- Joins a gripper's two side plates to the rotating barrel behind them, and takes the thrust of the screw that closes the fingers.
- Datum: the barrel's front face, 46 mm across. It has depth for threads only outside a 29 mm circle.
- On the axis, the closing screw has a 14 mm head from 1 to 14 mm ahead of the datum. Then comes a thrust bearing 8 × 16 × 5 up to 19 mm, and an M8 thread beyond. The thrust points forward: 2,200 N, peak 2,600 N.
- The side plates stand 36 mm apart and are 44 mm wide here. They return the same force.
- A moving crosshead comes back to 24.3 mm and needs a flat stop.
- A load of 150 N at the fingertips bends this joint with 30 N m.
- Outdoors; 100 per year.

Three neighbours set the outside: 36 mm between the plates, 44 mm to match their width, and 24 mm long so that the front face is the crosshead's stop. A block of 6061 is milled from both ends and drilled across.

From the rear, a 16.5 mm bore 19 mm deep takes the screw's head and the thrust bearing. The 5 mm left in front, with an 8.5 mm hole for the thread, carries the thrust. Its shear is 2,600 / (π × 16.5 × 5) = 10 MPa.

Four M4 screws go through to the barrel at ±14.5 and ±12 mm. That puts them 18.8 mm from the axis, in the middle of the ring where the barrel has depth. Their heads are sunk 7 mm, clear of the crosshead.

Each side has four M4 threads, 8.2 mm deep, for its plate. The eight screws share the grip force, 325 N each at the peak. They stand 7 mm off the middle, between the bore and the sunk heads. The load at the fingertips comes through them too. When it bends the plates edgewise, 28 N m is left at the middle of the screws, which stand 8.9 mm round it: 28,000 / (8 × 8.9) = 390 N each. With the grip force the worst screw bears about 690 N, or 79 MPa in its 8.8 mm², which an M4 holds easily.

The model, in FreeCAD:

```python
"""Palm block. z points forward, and the datum, the barrel's front face, lies at z = 56. The side plates lie on the faces at y = -18 and 18."""

import FreeCAD as App
import Part
from FreeCAD import Vector

PALM_REAR = 56
PALM_FRONT = 80
PALM_HALF = 18
PALM_BOLTS = [(y, z) for y in (-14.5, 14.5) for z in (-12, 12)]
PALM_SCREWS = [(x, y) for x in (64, 75) for y in (-7, 7)]
PITCH = {2.5: 0.45, 3: 0.5, 4: 0.7, 5: 0.8, 6: 1, 8: 1.25, 10: 1, 12: 1, 16: 1, 20: 1.5}
CLEAR = {2.5: 2.9, 3: 3.4, 4: 4.5, 5: 5.5, 6: 6.6, 8: 9}
CAP_HEAD = {3: 5.5, 4: 7, 5: 8.5, 6: 10, 8: 13}
Y = Vector(0, 1, 0)
Z = Vector(0, 0, 1)


def level(points, z):
    return [Vector(x, y, z) for x, y in points]


def drill(part, d, points, along, depth):
    return part.cut([Part.makeCylinder(d / 2, depth, point, along) for point in points])


def tap(part, m, points, along, depth):
    part = drill(part, round(m - PITCH[m] + 0.01, 1), points, along, depth + 3 * PITCH[m])
    return drill(part, m, points, along, depth)


def counterbore(part, m, points, along, depth, sunk):
    part = drill(part, CLEAR[m], points, along, depth)
    return drill(part, CAP_HEAD[m] + 1, points, along, sunk)


p = Part.makeBox(44, 2 * PALM_HALF, PALM_FRONT - PALM_REAR, Vector(-22, -PALM_HALF, PALM_REAR))
p = p.makeFillet(2, [e for e in p.Edges if e.BoundBox.ZLength > 1])
p = drill(p, 16.5, [Vector(0, 0, PALM_REAR)], Z, 19)
p = drill(p, 8.5, [Vector(0, 0, PALM_FRONT)], -Z, 5)
p = counterbore(p, 4, level(PALM_BOLTS, PALM_FRONT), -Z, PALM_FRONT - PALM_REAR, 7)
for s in (-1, 1):
    p = tap(p, 4, [Vector(y, s * PALM_HALF, x) for x, y in PALM_SCREWS], Y * -s, 8.2)

result = p.removeSplitter()
Part.show(result)
```
